Five push buttons on the back of a robot's base release its brakes by hand. Pressed by accident, one lets an arm drop. Design the piece that prevents a knee, a hose or a dropped tool from pressing them, while a finger still can.

The buttons sit on a flat sheet cover, 260 wide and 160 high with corners of radius 8. From the cover's middle they are at x = -80, -40, 0, 40 and 80, all at y = 42. Each has a collar 22 in diameter and stands 5.5 proud. Three M6 screws along the cover's top edge, at x = -120, 0 and 120 and y = 70, already hold the cover and can hold your part too. The lower half of the cover must stay free.

Press-shop oil mist, hosing down, rough handling. 150 a year.

A plate thicker than the buttons are high does the job without a hinge or lid. At 10 mm its face stands 4.5 above the buttons, so a flat object rests on the plate and a fingertip still gets in.

Each button has a 23 mm hole: 0.5 clear of its collar all round and wide enough for a finger. Between holes 17 mm of metal remain.

The outline is 260 x 56 with corners of radius 8, flush with the cover's top and side edges, so nothing catches a hose. It ends 24 above the cover's middle and leaves the lower half free. Three 7.5 mm holes take the cover's own M6 screws, in a longer size, with room for the cover's tolerance.

All of it is one flat outline, so it is laser-cut from 6061-T6 plate and powder-coated against the oil and water.

CAD program (CadQuery, mm):

```python
"""Button guard."""

import cadquery as cq

BOTH = (-1, 1)


def corners(x, y):
    return [(x, y), (-x, y), (-x, -y), (x, -y)]


BOARD_COVER_W = 260
REAR_PLATE_H = 160


def rear_screws(width):
    return corners(width / 2 - 10, REAR_PLATE_H / 2 - 10) + [(0, s * (REAR_PLATE_H / 2 - 10)) for s in BOTH]


BUTTONS = [(-80 + 40 * k, 42) for k in range(5)]
BUTTON_GUARD_H, BUTTON_GUARD_T, FINGER_D = 56, 10, 23  # the buttons lie 4.5 below the guard's face
BUTTON_GUARD_SCREWS = [p for p in rear_screws(BOARD_COVER_W) if p[1] > 0]

guard = (
    cq.Workplane("XY")
    .center(0, (REAR_PLATE_H - BUTTON_GUARD_H) / 2)
    .rect(BOARD_COVER_W, BUTTON_GUARD_H)
    .extrude(BUTTON_GUARD_T)
    .edges("|Z")
    .fillet(8)
)
for points, d in ((BUTTONS, FINGER_D), (BUTTON_GUARD_SCREWS, 7.5)):
    guard = guard.cut(cq.Workplane("XY").pushPoints(points).circle(d / 2).extrude(BUTTON_GUARD_T))

result = guard
```
